The last figure of a pipette's counter: a ring showing ten digits, turned by the volume shaft.

Zero is the end of a fixed hollow arbor, a flat face from 7.9 to 9.3 mm across. Below its chamfer the arbor is 10.2 mm thick at −1 mm and 10.3 mm at −6.5 mm. The ring stands on it. The shaft, a 6 mm hexagon, turns the ring and slides through it. Two opposite sprung noses of 2.15 mm radius press down at 5.1 mm radius. At a digit their lowest points lie at 3.98 mm, with 2.4 N in all; they may lift 0.6 mm. They must hold each digit.

Once a turn the ring moves a carry pinion two teeth, and locks it otherwise. Pinion: module 0.8, 8 teeth, 20°, axis 11.2 mm away; all teeth from −7.7 to −5.4 mm, every other tooth on up to −3.8 mm. Counterclockwise from above, the pinion stands at 0°, the noses at 135° and 315°, and the reading window at 270°.

Room: 8.9 mm radius; 7.8 mm above 3.5 mm; height 5 mm; the next ring ends at −6.6 mm. 20,000 a year.

Four jobs meet in this ring: showing, driving, clicking and carrying. Moulded acetal suits them, since most of the ring's faces slide on a neighbour.

The drum is 17.1 mm across and 9.7 mm high, with a tick for each digit. Its bore clears the arbor by 0.1 mm a side and ends in a ceiling 6.5 mm above its foot, which stands on the arbor's end. Through this ceiling goes the hexagon hole, 6.16 mm across flats and 3.2 mm long, so the shaft slides freely.

On top a crown between 4.6 and 5.6 mm radius has ten V notches with 38° flanks, 1.15 mm deep. They adjoin, leaving crests at most about 0.6 mm wide, so a nose has hardly anywhere to rest between digits.

The lowest 1.5 mm carries only two gear teeth, which turn the pinion a quarter turn. Above them the plain rim runs between two of the pinion's long teeth and locks it. One notch in the rim, between the two teeth, lets a long tooth pass during the carry.

The model, in CadQuery:

```python
"""Units ring, drawn up from its foot, which lies at −6.5 mm in the brief."""

from math import acos, cos, degrees, pi, radians, sin, tan
import cadquery as cq

DRAFT = 0.6
HEX = 6
COUNTER_Z, RING_PITCH, DRUM_R, DIGITS = 31, 7, 8.55, 10
COUNTER_M = 0.8
RING_TEETH = 20
ARBOR_R = 5.3
BAND = 1.5
NOTCH_H = 3.2
UNITS_Z = COUNTER_Z + 2 * RING_PITCH
UNITS_H = 9.7
THRUST_Z = 6.5
CLICK_R, CLICK_H, CLICK_ANGLE = (4.6, 5.6), 1.15, 38  # a crown of ten V notches
CLICK_Z = UNITS_Z + UNITS_H + 0.2
AXIS = (0, 0, 0), (0, 0, 1)


def polar(r, angle):
    return r * cos(radians(angle)), r * sin(radians(angle))


def gear(module, teeth, tip_r, angles, height, backlash=0.16, pressure_angle=20):
    """An involute gear with only the teeth at the given angles."""
    pitch_r, pressure = module * teeth / 2, radians(pressure_angle)
    base_r, root_r = pitch_r * cos(pressure), pitch_r - 1.25 * module

    def half(r):
        return degrees((pi / 2 - backlash) / teeth + tan(pressure) - pressure - tan(acos(base_r / r)) + acos(base_r / r))

    low, high = [[polar(r, side * half(r)) for r in (base_r, pitch_r, tip_r)] for side in (-1, 1)]
    tooth = (
        cq.Workplane("XY")
        .lineTo(*low[0])
        .threePointArc(low[1], low[2])
        .lineTo(*high[2])
        .threePointArc(high[1], high[0])
        .close()
        .extrude(height)
    )
    body = cq.Workplane("XY").circle(root_r).extrude(height)
    for angle in angles:
        body = body.union(tooth.rotate(*AXIS, angle))
    return body


def carry_drum(high):
    """A number drum over two carry teeth; its rim locks the pinion but for one notch."""
    step = 360 / RING_TEETH
    teeth = gear(COUNTER_M, RING_TEETH, DRUM_R, [step / 2, 3 * step / 2], BAND)
    drum = cq.Workplane("XY", origin=(0, 0, BAND)).circle(DRUM_R).extrude(high - BAND)
    notch = (
        cq.Workplane("XY")
        .polyline([(7, -0.5), (7.5, -0.55), (8.7, -1.05), (8.7, 1.05), (7.5, 0.55), (7, 0.5)])
        .close()
        .extrude(NOTCH_H)
        .rotate(*AXIS, step)
    )
    ticks = (  # a tick for each digit
        cq.Workplane("XY", origin=(0, 0, NOTCH_H + 0.4))
        .polarArray(DRUM_R, -90, 360, DIGITS)
        .rect(0.5, 0.5)
        .extrude(high)
    )
    return drum.union(teeth).cut(notch).cut(ticks)


floor, half = CLICK_Z - UNITS_Z, CLICK_H / tan(radians(CLICK_ANGLE))

# it stands on the arbor's end; a crown of ten notches and a hexagon hole
ring = carry_drum(UNITS_H)
ring = ring.cut(cq.Workplane(obj=cq.Solid.makeCone(ARBOR_R - 0.05, ARBOR_R - 0.12, THRUST_Z)))

crown = (
    cq.Workplane("XY", origin=(0, 0, UNITS_H))
    .circle(CLICK_R[1])
    .circle(CLICK_R[0])
    .extrude(floor + CLICK_H - UNITS_H)
)
ring = ring.union(crown)

click = (
    cq.Workplane("XZ")
    .polyline([(0, floor), (2 * half, floor + 2 * CLICK_H), (-2 * half, floor + 2 * CLICK_H)])
    .close()
    .extrude(DRUM_R)
)
for i in range(DIGITS):
    ring = ring.cut(click.rotate(*AXIS, 45 + 360 * i / DIGITS))

hex_r = (HEX / 2 + 0.08 + UNITS_H * tan(radians(DRAFT))) / cos(pi / 6)
hexagon = (  # narrowest at the top
    cq.Workplane("XY")
    .polyline([polar(hex_r, 30 + 60 * i) for i in range(6)])
    .close()
    .extrude(UNITS_H, taper=DRAFT)
)
result = ring.cut(hexagon)
```
